The turret turns on a robot's base (axis J1) and carries its shoulder (J2). Datum: J1 is z, floor z 0, arm toward −x; mm.

- J1 reducer below z 297: Ø208 spigot, 12 M10 on Ø228. Above it: Ø194 gear, z 328–342; 80×100×10 bearing from z 352; 60×80×8 seal from z 366.
- J1 motor, shaft down, on z 416 at (51.6, −110.6); Ø58 pinion, z 327–343; 60×80×8 seal from z 390.
- J2 runs along y at x −172, z 555. Reducer on y 32: Ø208 spigot, 12 M10 on Ø226. Motor on y −50; 35×52×7 seal, y −29 to −22.
- Motors: Ø110 spigot, four M8 on Ø145.
- Stops: 72×32 dog below, x −144, 13.4 kN; 46×32 blocks at y 32, x/z −185/408 (turned −28°) and −30/514 (−83°), 20 kN.
- Zero pins: Ø8, radius 205, −72°; Ø10, x −172, z 690.
- Cable brackets, two M6 each: on y 32 at x 10, z 453 and 476; on the deck, z 374, at y −17, x 70 and 88.
- Lifting: whole robot, 220 kg at most, on three M12 eyebolts round its centre of mass; only with the arm folded, upper arm 45° back from upright and forearm 72° down from square to it, or it tips.

Grease inside, dust outside. 300 yearly.

Two drives at right angles, a greased gear room and 20 kN stop blows have to meet in one rigid piece. I choose ductile iron, sand cast with cores and milled. It takes shock, and its weight sits low, over the base.

A drum of about 131 mm radius with a 100 mm room leaves a wall of some 31 mm above the reducer's screws. A separate boss beside it holds the pinion, with a 136 mm square pad on top for the motor. The pinion turns only 1.5 mm above the boss's floor, and one M10 hole ends 2 mm under it. Sand casting can err by about 1.5 mm, which would use up the first gap and most of the second. So the floor is cast 3 mm higher and milled to z 325.5 from above, through the motor's opening. The milled face is Ø64: 3 mm wider all round than the pinion, and 2 mm clear of the cast wall.

The shoulder is a round cheek, 82 mm between its motor and reducer faces. A web, a curved gusset and a 14 mm rear rib tie it to the drum.

The J2 stop blocks sit in pockets 5 mm deep and the J1 dog in one 6 mm deep, so the pocket walls take the blow sideways and the M12 screws mainly clamp. Lugs round the rim take the J1 zero pin and two lifting eyebolts; a third eyebolt goes in the deck. An M12 eyebolt's collar is 30 mm across, and a lug 28 mm wide is flat over only 22 mm, and as cast. So the two eyebolt lugs are 40 mm wide and reach 183 mm from J1, with their holes at 163 mm. That makes them flat over 34 mm, room for a spot-face Ø31, 2 mm deep, like the deck's; 22 mm of thread is left under it.

The model, in CadQuery:

```python
"""Turret."""

import math
import cadquery as cq

SHOULDER_X, SHOULDER_Z = -172, 555
WAYS = {"+Y": (0, 1, 0), "-Y": (0, -1, 0), "+Z": (0, 0, 1), "-Z": (0, 0, -1)}
PITCH = {3: 0.5, 4: 0.7, 5: 0.8, 6: 1, 8: 1.25, 10: 1.5, 12: 1.75}
TAP_DRILL = {3: 2.5, 4: 3.3, 5: 4.2, 6: 5, 8: 6.8, 10: 8.5, 12: 10.2}
CLEAR = {3: 3.4, 4: 4.5, 5: 5.5, 6: 6.6, 8: 9, 10: 11, 12: 13.5}
DRILL_POINT = 140
PLUG, PLUG_PITCH, PLUG_THREAD = 8, 1, 11  # ports for taper plugs DIN 906 M8 x 1, which a grease nipple fits too
STOCK = 3  # on the faces of castings that are machined
LEAD = 0.6  # lead-in chamfer of seats, spigots and shaft ends
PLAY = 0.04  # of a spigot in its pilot, on the diameter


def polar(r, angle, centre=(0, 0)):
    return centre[0] + r * math.cos(math.radians(angle)), centre[1] + r * math.sin(math.radians(angle))


def space(axis, height, spots):
    """Points at that height along the axis; spots are (x, z) or (x, y)."""
    return [{"Y": (u, height, v), "Z": (u, v, height)}[axis] for u, v in spots]


def circle(pcd, count, start=0, centre=(0, 0)):
    return [polar(pcd / 2, start + 360 * k / count, centre) for k in range(count)]


def grid(us, vs):
    return [(u, v) for u in us for v in vs]


def box(u0, u1, v0, v1, r=0):
    return [(u0, v0, r), (u1, v0, r), (u1, v1, r), (u0, v1, r)]


def square(side, r=0, centre=(0, 0)):
    return box(centre[0] - side / 2, centre[0] + side / 2, centre[1] - side / 2, centre[1] + side / 2, r)


def swung(points, angle, centre=(0, 0)):
    return [(*polar(math.hypot(p[0], p[1]), angle + math.degrees(math.atan2(p[1], p[0])), centre), *p[2:]) for p in points]


MOTOR_PCD, MOTOR_SPIGOT, MOTOR_PILOT = 145, 110, 6
RV1_BODY, RV1_SEAT, RV1_LENGTH, RV1_PCD, RV1_COUNT = 208, 77, 85, 228, 12
RV2_BODY, RV2_SEAT, RV2_LENGTH, RV2_PCD, RV2_COUNT = 208, 47, 67, 226, 12
B6816_OD, B6816_WIDTH = 100, 10
SEAL_60_OD, SEAL_60_WIDTH = 80, 8
SEAL_35_OD = 52
J1_FACE = 220  # the reducer's carrier stands here
J1_ZERO_R = 205
J1_ZERO_LUG = -72
J1_ZERO_PIN = 8
TURRET_UNDER = J1_FACE + RV1_SEAT
TURRET_DECK, SEAL_BOSS_TOP, GEAR_ROOF = 374, 380, 352
DRUM = [(0, TURRET_UNDER - STOCK), (154, TURRET_UNDER - STOCK), (153, 314, 6), (133, 315, 5), (131, TURRET_DECK, 6), (50, TURRET_DECK, 3), (48, SEAL_BOSS_TOP, 2), (0, SEAL_BOSS_TOP)]
DRUM_ROOM = [(0, 270), (100, 270), (100, GEAR_ROOF - STOCK, 5), (46, GEAR_ROOF - STOCK), (46, 364), (34, 365), (34, 400), (0, 400)]
RIM_LUGS = [(-110, 183, 20, 4), (110, 183, 20, 4), (70, 177, 14, 4), (J1_ZERO_LUG, 216, 12, 4), (180, 170, 44, 12)]  # angle, reach, half width, corner; the first two seat an eyebolt's collar
RIM_LUG_TOP = 321
LUG_SPOTS = [polar(reach - half, angle) for angle, reach, half, _ in RIM_LUGS[:3]]  # the casting is clamped by these holes; two are then tapped
DECK_EYEBOLT = polar(110, 30)
MODULE = 2
PINION_TEETH = 27
WHEEL_TEETH = 95
PINION_ANGLE = -65
PINION = polar(MODULE * (PINION_TEETH + WHEEL_TEETH) / 2, PINION_ANGLE)
PAD, PAD_UNDER, PAD_TOP = 136, 372, 416
PINION_BOSS = [(0, TURRET_UNDER - STOCK), (66, TURRET_UNDER - STOCK), (65, 313, 6), (47, 314, 5), (46, 380), (0, 380)]
GEAR_FLOOR = 325.5  # under the pinion, milled through the motor's opening
PINION_ROOM = [(0, GEAR_FLOOR + STOCK), (34, GEAR_FLOOR + STOCK, 1), (34, 440), (0, 440)]
GREASE_Z, GREASE_Y = 350, -161
SHOULDER = (SHOULDER_X, SHOULDER_Z)
J2_MOTOR_FACE, CHEEK_FACE = -50, 32
CHEEK = [(0, J2_MOTOR_FACE - STOCK), (88, J2_MOTOR_FACE - STOCK), (91, -37, 5), (103, -33, 7), (108, -19, 5), (123, -13, 9), (123, CHEEK_FACE + STOCK), (0, CHEEK_FACE + STOCK)]
CHEEK_ROOM = [(0, -80), (21, -80), (21, -12), (38, -12, 3), (44, -26, 4), (86, -26, 8), (99, 0, 10), (99, 60), (0, 60)]
CHEEK_WEB = [(-124, 366), (-240, 462), SHOULDER, (-72, 520), (-72, 366)]
GUSSET = [(-88, 362), (-128, 362, 6), (-249, 457, 70), (-285, 535, 4), (-274, 540, 4), (-240, 466, 58), (-124, 375, 10), (-88, 375)]
GUSSET_EDGE = [(28, 350), (-80, 350), (-80, 425, 30), (-48, 470, 60), (-24, 545), (28, 545)]
REAR_RIB = [(-62, 366), (-62, 470, 20), (-16, 530), (26, 530), (26, 366)]
REAR_RIB_X = (-82, -68)
ZERO_LUG, ZERO_LUG_FACE, J2_ZERO_R = [(-193, 668), (-185, 716, 11), (-159, 716, 11), (-151, 668)], -12, 135  # with the arm upright, a pin passes from this lug into its horn
BRACKET, BRACKET_FACE = [(-75, 425), (32, 425, 8), (32, 520, 10), (2, 548, 10), (-75, 548)], 16
J2_STOPS = (152, -83)
HORN = (50, 20, 50)
PAD_T = 10
BLOCK, BLOCK_CORNER, BLOCK_SUNK, BLOCK_PITCH, BLOCK_R = (46, 32, 37), 3.5, 5, 24, 136
BLOCK_WALL, BLOCK_LUG_FACE, KEYED_PLAY = 6, -8, 0.1
BLOCK_FLOOR = CHEEK_FACE - BLOCK_SUNK
BLOCKS = [(swung([(BLOCK_R, math.copysign(HORN[0] / 2 + PAD_T + BLOCK[0] / 2, a))], 90 + a, SHOULDER)[0], 90 + a + math.copysign(90, a)) for a in J2_STOPS]


def block_outline(by, corner):
    return box(-BLOCK[0] / 2 - by, BLOCK[0] / 2 + by, -BLOCK[1] / 2 - by, BLOCK[1] / 2 + by, corner)


BLOCK_POCKETS = [swung(block_outline(KEYED_PLAY / 2, BLOCK_CORNER - 0.3), turn, at) for at, turn in BLOCKS]
DOG_ROOT = (-160, -128)
DOG_HALF = 36
DOG_SUNK = 6
DOG_SPOTS = grid((sum(DOG_ROOT) / 2,), (-22, 22))
HARNESS_Z, HARNESS_SPOTS = 407, [(10, 69), (10, 46)]
LEADS_AT, LEAD_SPOTS = (0, -17), [(0, 70), (0, 88)]
SEAL_1, SEAL_PINION, SEAL_2 = 366, 390, -22  # where each lip seal stands


def outline(points):
    """A polygon; a third number rounds that corner."""
    sketch = cq.Sketch().polygon([p[:2] for p in [*points, points[0]]])
    for u, v, *r in points:
        if r and r[0]:
            sketch = sketch.reset().vertices(cq.selectors.NearestToPointSelector((u, v, 0))).fillet(r[0])
    return sketch.reset()


def prism(points, axis, start, end, edge=0):
    """An outline drawn along an axis, with a rounded far edge."""
    plane, origin = {"X": ("YZ", (start, 0, 0)), "Y": ("XZ", (0, start, 0)), "Z": ("XY", (0, 0, start))}[axis]
    lump = cq.Workplane(plane, origin=origin).placeSketch(outline(points)).extrude(start - end if axis == "Y" else end - start)
    if edge:
        lump = lump.faces((">" if end > start else "<") + axis).edges().fillet(edge)
    return lump


def turned(profile, axis="Z", centre=(0, 0)):
    """A profile of (radius, height) turned about a line along the axis."""
    plane = {"Y": "XY", "Z": "XZ"}[axis]
    return cq.Workplane(plane, origin=space(axis, 0, [centre])[0]).placeSketch(outline(profile)).revolve(360, (0, 0, 0), (0, 1, 0))


def rim_lug(angle, reach, half, corner, draft=2):
    """A lug with draft and a rounded top edge."""
    height = RIM_LUG_TOP - TURRET_UNDER + STOCK
    by = height * math.tan(math.radians(draft))
    foot = outline(swung(box(110, reach, -half, half, corner), angle))
    top = outline(swung(box(110 + by, reach - by, by - half, half - by, corner - by), angle))
    return (
        cq.Workplane("XY", origin=(0, 0, TURRET_UNDER - STOCK))
        .placeSketch(foot, top.moved(cq.Location((0, 0, height))))
        .loft(ruled=True)
        .faces(">Z")
        .edges()
        .fillet(2)
    )


def blend(body, piece, radius):
    """Adds a piece and fillets the corner where it meets the body."""
    old = cq.Compound.makeCompound(body.edges().vals() + piece.edges().vals())
    return (
        body.union(piece)
        .edges()
        .filter(lambda e: old.distance(cq.Vertex.makeVertex(*e.positionAt(0.4).toTuple())) > 1e-4)
        .fillet(radius)
    )


def put(cutter, way, points):
    """Copies of a cutter whose own z points that way."""
    return cq.Workplane("XY").newObject([cutter.val().moved(cq.Plane(p, (1, 0, 0), WAYS[way]).location) for p in points])


def hole_profile(d, depth, kind, sink):
    """(radius, height above the face) of one hole; threads stand at their major diameter."""
    r, cone = d / 2, math.tan(math.radians(90 - DRILL_POINT / 2))
    top = [(0, sink[1]), (sink[0] / 2, sink[1]), (sink[0] / 2, 0), (r, 0)] if sink else [(0, 1), (r, 1)]
    if kind.endswith("through"):
        return [*top, (r, -depth - 1), (0, -depth - 1)]
    if kind == "plug":
        core = r - PLUG_PITCH / 2
        return [*top, (r, -PLUG_THREAD), (core, -PLUG_THREAD), (core, -depth), (0, -depth - core * cone)]
    core, run_out = TAP_DRILL[d] / 2, 2 * PITCH[d]
    return [*top, (r, -depth), (core, -depth), (core, -depth - run_out), (0, -depth - run_out - core * cone)]


def holes(way, points, d, depth, kind="through", sink=None):
    return put(turned(hole_profile(d, depth, kind, sink)), way, points)


def seat(way, at, d, depth, lead=LEAD):
    """A bore from its mouth."""
    mouth = [(0, 1), (d / 2 + lead, 1), (d / 2 + lead, 0), (d / 2, -lead)] if lead else [(0, 1), (d / 2, 1)]
    return put(turned([*mouth, (d / 2, -depth), (0, -depth)]), way, [at])


def land(way, at, width, length, corner, stock=STOCK):
    """A flat face, milled down through its stock."""
    return put(prism(box(-width / 2, width / 2, -length / 2, length / 2, corner), "Z", 0, stock + 0.5), way, [at])


def disc(way, at, d, stock=STOCK):
    return put(cq.Workplane("XY").circle(d / 2).extrude(stock + 0.5), way, [at])


TURRET = {
    "underside": land("-Z", (0, -20, TURRET_UNDER), 370, 400, 10),
    "case pilot": seat("-Z", (0, 0, TURRET_UNDER), RV1_BODY + PLAY, RV1_LENGTH - RV1_SEAT + 1),
    "bearing face": disc("-Z", (0, 0, GEAR_ROOF), 124),
    "bearing seat": seat("-Z", (0, 0, GEAR_ROOF), B6816_OD, B6816_WIDTH),  # H7: the bearing comes on the centre gear, and its outer ring, whose load stands still, slides in
    "sleeve seal seat": seat("-Z", (0, 0, SEAL_1 - 2), SEAL_60_OD, SEAL_60_WIDTH + 2, 0),
    "case screws": holes("-Z", space("Z", TURRET_UNDER, circle(RV1_PCD, RV1_COUNT)), 10, 22, "tap"),
    "dog pocket": land("-Z", (sum(DOG_ROOT) / 2, 0, TURRET_UNDER + DOG_SUNK), DOG_ROOT[1] - DOG_ROOT[0] + KEYED_PLAY, 2 * DOG_HALF + KEYED_PLAY, 10, DOG_SUNK),
    "dog screws": holes("-Z", space("Z", TURRET_UNDER + DOG_SUNK, DOG_SPOTS), 12, RIM_LUG_TOP - TURRET_UNDER - DOG_SUNK, "tap through"),
    "lug holes": holes("-Z", space("Z", TURRET_UNDER, LUG_SPOTS), CLEAR[8], RIM_LUG_TOP - TURRET_UNDER),
    "J1 zero pin hole": holes("-Z", [(*polar(J1_ZERO_R, J1_ZERO_LUG), TURRET_UNDER)], J1_ZERO_PIN, RIM_LUG_TOP - TURRET_UNDER, "ream through"),
    "lug eyebolts": holes("+Z", space("Z", RIM_LUG_TOP - 2, LUG_SPOTS[:2]), 12, RIM_LUG_TOP - 2 - TURRET_UNDER, "tap through", (31, 2)),
    "deck eyebolt": holes("+Z", [(*DECK_EYEBOLT, TURRET_DECK - 2)], 12, 22, "tap", (31, 2)),
    "motor pad": land("+Z", (*PINION, PAD_TOP), PAD + 8, PAD + 8, 10),
    "J1 motor pilot": seat("+Z", (*PINION, PAD_TOP), MOTOR_SPIGOT + PLAY, MOTOR_PILOT + 1),
    "pinion seal seat": seat("+Z", (*PINION, PAD_TOP - MOTOR_PILOT - 1), SEAL_60_OD, PAD_TOP - MOTOR_PILOT - 1 - SEAL_PINION),
    "pinion floor": disc("+Z", (*PINION, GEAR_FLOOR), 64),
    "J1 motor screws": holes("+Z", space("Z", PAD_TOP, circle(MOTOR_PCD, 4, 45, PINION)), 8, 20, "tap"),
    "lead bracket screws": holes("+Z", [(LEADS_AT[0] + v, LEADS_AT[1] + u, TURRET_DECK) for u, v in LEAD_SPOTS], 6, 12, "tap"),
    "cheek": land("+Y", (-130, CHEEK_FACE, 535), 350, 300, 10),
    "front lug": land("+Y", (-184, CHEEK_FACE, 402), 90, 70, 10),
    "J2 case pilot": seat("+Y", (SHOULDER_X, CHEEK_FACE, SHOULDER_Z), RV2_BODY + PLAY, RV2_LENGTH - RV2_SEAT + 1),
    "J2 case screws": holes("+Y", space("Y", CHEEK_FACE, circle(RV2_PCD, RV2_COUNT, 0, SHOULDER)), 10, 21, "tap"),
    "block screws": holes("+Y", space("Y", BLOCK_FLOOR, [spot for at, turn in BLOCKS for spot in circle(BLOCK_PITCH, 2, turn, at)]), 12, 21, "tap"),
    "harness bracket screws": holes("+Y", [(u, CHEEK_FACE, HARNESS_Z + v) for u, v in HARNESS_SPOTS], 6, CHEEK_FACE - BRACKET_FACE, "tap through"),
    "motor face": disc("-Y", (SHOULDER_X, J2_MOTOR_FACE, SHOULDER_Z), 184),
    "J2 motor pilot": seat("-Y", (SHOULDER_X, J2_MOTOR_FACE, SHOULDER_Z), MOTOR_SPIGOT + PLAY, MOTOR_PILOT + 1),
    "J2 seal seat": seat("-Y", (SHOULDER_X, J2_MOTOR_FACE + MOTOR_PILOT + 1, SHOULDER_Z), SEAL_35_OD, SEAL_2 - J2_MOTOR_FACE - MOTOR_PILOT - 1),
    "J2 motor screws": holes("-Y", space("Y", J2_MOTOR_FACE, circle(MOTOR_PCD, 4, 45, SHOULDER)), 8, 15, "tap"),
    "J2 grease inlet": holes("-Y", [(SHOULDER_X, J2_MOTOR_FACE, SHOULDER_Z + 76)], PLUG, 25, "plug"),
    "J1 grease inlet": holes("-Y", [(PINION[0], GREASE_Y, GREASE_Z)], PLUG, 19, "plug"),
    "J2 zero pin hole": holes("-Y", [(SHOULDER_X, ZERO_LUG_FACE, SHOULDER_Z + J2_ZERO_R)], 10, 20, "ream through"),
}


def turret_outside():
    gusset = prism(GUSSET, "Y", -90, 40).intersect(prism(GUSSET_EDGE, "X", -300, -80))
    turret = turned(DRUM)
    for lug in RIM_LUGS:
        turret = blend(turret, rim_lug(*lug), 3)
    turret = blend(turret, turned(PINION_BOSS, "Z", PINION), 3)
    grease_boss = [(0, GREASE_Y), (14, GREASE_Y, 2), (16, GREASE_Y + 14), (0, GREASE_Y + 14)]
    turret = blend(turret, turned(grease_boss, "Y", (PINION[0], GREASE_Z)), 6)
    turret = (
        turret.union(prism(square(PAD, 6, PINION), "Z", PAD_TOP + STOCK, PAD_UNDER, 3))
        .union(turned(CHEEK, "Y", SHOULDER))
        .union(prism(CHEEK_WEB, "Y", -8, 24))
        .union(gusset)
        .union(prism(REAR_RIB, "X", *REAR_RIB_X))
    )
    turret = blend(turret, prism(ZERO_LUG, "Y", 8, ZERO_LUG_FACE, 2), 6)
    turret = turret.union(prism(BRACKET, "Y", CHEEK_FACE + STOCK, BRACKET_FACE))
    for at, turn in BLOCKS:
        turret = turret.union(prism(swung(block_outline(BLOCK_WALL, 8), turn, at), "Y", CHEEK_FACE + STOCK, BLOCK_LUG_FACE, 3))
    return turret


def turret_room():
    return turned(DRUM_ROOM).union(turned(PINION_ROOM, "Z", PINION)).union(turned(CHEEK_ROOM, "Y", SHOULDER))


turret = turret_outside().cut(turret_room())
for cutter in TURRET.values():
    turret = turret.cut(cutter)
for pocket in BLOCK_POCKETS:
    turret = turret.cut(prism(pocket, "Y", BLOCK_FLOOR, CHEEK_FACE + STOCK))

result = turret
```
